A lidar turns endlessly on this shaft, in front of a scanner under a drone. Heights run outward from the scanner's face.

- Encoder ring, bore 17 mm: -43 to -40
- Bearing 17 x 26 x 5: -35.5 to -30.5, its outer ring sprung outward with 50 N
- Motor rotor, bore 18.5 mm, bonded: -29 to -9.3
- Bearing 20 x 32 x 7: -3 to 4, its inner ring clamped from behind by an M20x1 nut, 5 mm thick
- Lip seal for 22 mm: 6 to 10
- Lidar carrier: seat at 16, with a 16 mm centring hole and four M3 screws on a 14.5 mm radius

A fixed slip ring capsule of 12.4 mm reaches in from behind. Its rotor, 12.9 mm across, is bonded in the bore from -26.9 to -21.9 and closes it to the rain; the lidar's wires leave the bore at the front. All parts except the carrier slide on from behind.

The lidar weighs 0.8 kg, 71 mm out; landings reach 5 g. Motor peak 0.4 N m. Rain outside the seal. 200 a year.

Everything slides on from behind, so the shaft steps up in diameter from tail to flange: 16.96 for the encoder ring, 17.008 for the small bearing, 18.46 for the rotor, M20x1, 20.008 for the large bearing, 22 for the seal. Journals and thread are turned in one chucking, which keeps the bearings in line.

The bore is 13 mm and clears the slip ring's fixed capsule by 0.3 mm all round, and its rotor by 0.05 mm for the bond. That still leaves enough metal: at the thread's relief, 18.6 mm across, a 5 g landing gives 0.8 × 9.81 × 5 × 71 = 2,800 N mm on 481 mm³, or 6 MPa. Aluminium is ample, and 7075-T6 gives a firm thread. Bare, it is too soft for the seal: the lip and grit would groove it and let rain in to the bearings. So the 22 mm band is turned to 21.95 mm, hard anodised 0.05 mm thick, which brings it back to 22, and polished, with the threads, the pilot and everything behind the band masked: grown by 0.05 mm, the seats of the encoder ring and the motor rotor would be 17.01 and 18.51 mm, too big for their bores. How the shaft stands up to rain and the rubbing lip is still to be tested.

The spring's 50 N reaches the shoulder at -30.5; the shoulder at 4 takes the nut's clamping. The flange is 36 mm across and 5 mm thick for the M3 threads, with a 15.96 mm pilot that centres the carrier.

The part in OpenSCAD (millimetres):

```openscad
// Neck shaft.

$fn = 96;
eps = 0.01;

JOURNAL_GRIP = 0.008;
NECK_BEARING = [20, 32, 7];
TAIL_BEARING = [17, 26, 5];
TAIL_BEARING_Z = -35.5;
NECK_END_Z = -46;
NECK_MOTOR_Z = [-29, -9];
DRUM_FLOOR_Z = 16;
NECK_THREAD_Z = [NECK_MOTOR_Z[1], -4];
NECK_SHAFT_BORE = 13;
NECK_ROTOR_BORE = 18.5;
NECK_SHAFT_END_Z = NECK_END_Z + 3;
NECK_JOURNAL_R = (NECK_BEARING[0] + JOURNAL_GRIP) / 2;
TAIL_JOURNAL_R = (TAIL_BEARING[0] + JOURNAL_GRIP) / 2;
TAIL_SHOULDER_Z = TAIL_BEARING_Z + TAIL_BEARING[2];
// Finished sizes: the seal's band is turned to 21.95, hard anodised 0.05 thick to 22 and polished; threads, pilot and all behind the band are masked
NECK_SHAFT_OUTSIDE = [
    [8.18, NECK_SHAFT_END_Z],
    [8.48, NECK_SHAFT_END_Z + 0.3],
    [8.48, TAIL_BEARING_Z - 1],
    [TAIL_JOURNAL_R, TAIL_BEARING_Z],
    [TAIL_JOURNAL_R, TAIL_SHOULDER_Z],
    [NECK_ROTOR_BORE / 2 - 0.02, TAIL_SHOULDER_Z],
    [NECK_ROTOR_BORE / 2 - 0.02, NECK_THREAD_Z[0]],
    [10, NECK_THREAD_Z[0] + 0.6],
    [10, NECK_THREAD_Z[1]],
    [NECK_JOURNAL_R, NECK_THREAD_Z[1] + 1],
    [NECK_JOURNAL_R, 4],
    [10.7, 4],
    [11, 4.8],
    [11, 11],
    [18, 11],
    [18, DRUM_FLOOR_Z]
];
NECK_SHAFT_PILOT = [[7.98, DRUM_FLOOR_Z], [7.98, 17.7], [7.68, 18]];
NECK_RELIEF = [9.3, 1.5];  // radius and width of the thread's relief
DRUM_SCREWS = [for (k = [0:3]) 14.5 * [cos(45 + 90 * k), sin(45 + 90 * k)]];
DRUM_SCREW_D = 3;
DRUM_SCREW_DEPTH = 5;

module shaft_profile() {
    difference() {
        polygon(concat(
            [[NECK_SHAFT_BORE / 2, NECK_SHAFT_END_Z]],
            NECK_SHAFT_OUTSIDE,
            NECK_SHAFT_PILOT,
            [[NECK_SHAFT_BORE / 2, 18]]
        ));
        translate([NECK_RELIEF[0], NECK_THREAD_Z[1]])
            square([11 - NECK_RELIEF[0], NECK_RELIEF[1]]);
    }
}

module drum_screw_holes() {
    for (p = DRUM_SCREWS)
        translate([p[0], p[1], DRUM_FLOOR_Z - DRUM_SCREW_DEPTH - eps])
            cylinder(d = DRUM_SCREW_D, h = DRUM_SCREW_DEPTH + 2 * eps);
}

difference() {
    rotate_extrude() shaft_profile();
    drum_screw_holes();
}
```
